- The pressure tube of a pulling cylinder that balances a robot's arm. Distances run from the cylinder's rear pivot.
- Rear: a cap is welded on at 45 mm. Its spigot is 63.9 mm across and 5 mm long.
- Front: a gland screws in from 385 mm with M68 x 2, 24 mm deep. It seals with an O-ring in the 63 mm bore at 344 to 348 mm.
- Inside: a 63 mm piston on a 32 mm rod travels between 53 and 328 mm. Its guide band starts 4 mm from its rear face.
- Oil leaves sideways at 333 mm through an 8 mm way, into a block that is welded round the tube.
- Pressure on the rod side: 75 to 137 bar in slow work, 175 after fast moves, 230 at the relief.
- 500 a year.

Two neighbours are welded on, so the tube is of S235, which welds without preheating. Drawn tube comes close to size and needs turning only at its ends.

With 85 mm outside and 63 mm inside, the wall is 11 mm. At 230 bar the bore sees 23 x (85² + 63²) / (85² − 63²) = 79 MPa, a third of yield. Under the gland's thread 8.5 mm remain. The O-ring keeps pressure away from there, and the gland's pull of 53 kN over 2,040 mm² gives 26 MPa.

Welding would distort a finished bore, so honing comes after it, and the port is drilled then too. The rear seat is bored to 64 mm as far as 53 mm. It takes the cap and lets the hone run out. The honed length, 55 to 350 mm, covers the piston's band and seal and the gland's O-ring. A taper behind the thread leads that O-ring in, and the piston's seal before it. Such seals want 20° at most, and 2.5 mm inward over 4 mm would be 32°. So the taper runs from 357 to 350 mm, which gives 20° and still leaves the O-ring in the honed bore. The piston's seal also slides over the port's inner edge on its way in, and a sharp edge could cut it: it is rounded by 1 mm once the port is drilled.

The part in build123d (millimetres):

```python
"""Cylinder barrel."""

from collections import namedtuple
from build123d import *

def face_y(y, out=1, x=0, z=0):
    """A face across Y that looks toward out; its own x runs along X."""
    return Plane((x, y, z), x_dir=(1, 0, 0), z_dir=(0, out, 0))


def outline(points, plane=Plane.XY):
    """A face within points (x, y) or (x, y, corner radius)."""
    face = Face(Wire.make_polygon([p[:2] for p in points]))
    for x, y, radius in (p for p in points if len(p) > 2 and p[2]):
        face = face.fillet_2d(radius, [face.vertices().sort_by_distance((x, y, 0))[0]])
    return plane * (face if face.normal_at().Z > 0 else -face)


def turn(profile, plane=Plane.XY, mode=Mode.ADD):
    """Revolves (diameter, height) or (diameter, height, corner radius) about the plane's normal."""
    half = outline([(p[0] / 2, *p[1:]) for p in profile], Plane(plane.origin, plane.x_dir, -plane.y_dir))
    revolve(half, Axis(plane.origin, plane.z_dir), mode=mode)


Holes = namedtuple("Holes", "face spots d depth thread length pitch reamed", defaults=(0, 0, 0, False))


def sink(*patterns):
    drills = []
    for holes in patterns:
        steps = [(holes.thread, 0), (holes.thread, -holes.length), (holes.d, -holes.length)] if holes.thread else [(holes.d, 0)]
        drill = Solid.revolve(outline([(0, 0), *((d / 2, z) for d, z in steps), (holes.d / 2, -holes.depth), (0, -holes.depth)], Plane.XZ), 360, Axis.Z)
        drills += seats(holes.face, holes.spots, piece=drill)
    if drills:
        add(drills, mode=Mode.SUBTRACT)


def seats(face, spots, height=0, piece=None):
    """The places at that height over spots of a face, or a piece in each of them."""
    places = [face.location * Pos(x, y, height) for x, y in spots]
    return [place * piece for place in places] if piece else places


def turned(profile, *holes):
    with BuildPart() as part:
        turn(profile)
        sink(*holes)
    return part.part


CYLINDER_BORE = 63
BARREL_D = 85
BARREL_FROM = 45
BARREL_TO = 385
CAP_SEAT, HONED_FROM, HONED_TO = CYLINDER_BORE + 1, BARREL_FROM + 10, BARREL_TO - 35  # the cap's seat also lets the hone run out; the taper down to HONED_TO leads the seals in at 20 degrees
GLAND_THREAD = 68
GLAND_THREAD_L = 24
PORT_Z = 333
PORT_D = 8
PORT_EDGE = 1  # rounds the port's inner edge, which the piston's seal slides over on its way in
BARREL_PROFILE = [(CAP_SEAT, BARREL_FROM), (BARREL_D, BARREL_FROM), (BARREL_D, BARREL_TO), (GLAND_THREAD, BARREL_TO), (GLAND_THREAD, BARREL_TO - GLAND_THREAD_L - 4),
    (CYLINDER_BORE, HONED_TO), (CYLINDER_BORE, HONED_FROM), (CAP_SEAT, HONED_FROM - 2)]
BARREL_HOLES = [Holes(face_y(BARREL_D / 2, 1, 0, PORT_Z), [(0, 0)], PORT_D, 14)]

with BuildPart() as barrel:
    add(turned(BARREL_PROFILE, *BARREL_HOLES))
    fillet([edge for edge in barrel.edges() if abs(edge.center().Y - CYLINDER_BORE / 2) < 1], PORT_EDGE)

result = barrel.part
```
